Two 8 mm plates hold an indexing gear between them, and four of these parts keep the plates apart.

- Gap between the plates: 65 mm, equal at all four places, because a shaft runs in bushes in both plates.
- An M5 screw passes from the upper plate through each part into the lower plate. Its pull may reach 3,000 N.
- The motor on the upper plate may react with 4.5 N m.
- A disc of 58 mm radius turns between the plates. The nearest of the four places is 74 mm from its axis, and 12 mm from the plates' edge.
- Dry indoor air. 100 are needed a year.

This is a tube in compression, so I saw it from 6061 aluminium and give it nothing else. The 65 mm length is the one size that counts: a difference among the four would tilt the upper plate and pinch the shaft in its bushes. They are therefore cut at one stop setting.

The bore is 6 mm, an easy fit over an M5 screw. With 14 mm outside, the section is π/4 x (14² - 6²) = 126 mm², and 3,000 N of screw pull makes 24 MPa, a small part of what the alloy bears. The 4 mm wall also gives the plates a firm ring to sit on, so friction under the clamped screws takes the motor's reaction. The outside stays 9 mm clear of the turning disc and inside the plates' edge.

CAD program (FreeCAD, mm):

```python
"""Indexer spacer."""

import FreeCAD as App
import Part
from FreeCAD import Vector

SPACER_H = 65

d = 14
bore = 6
length = SPACER_H

result = Part.makeCylinder(d / 2, length).cut(Part.makeCylinder(bore / 2, length))
Part.show(result)
```
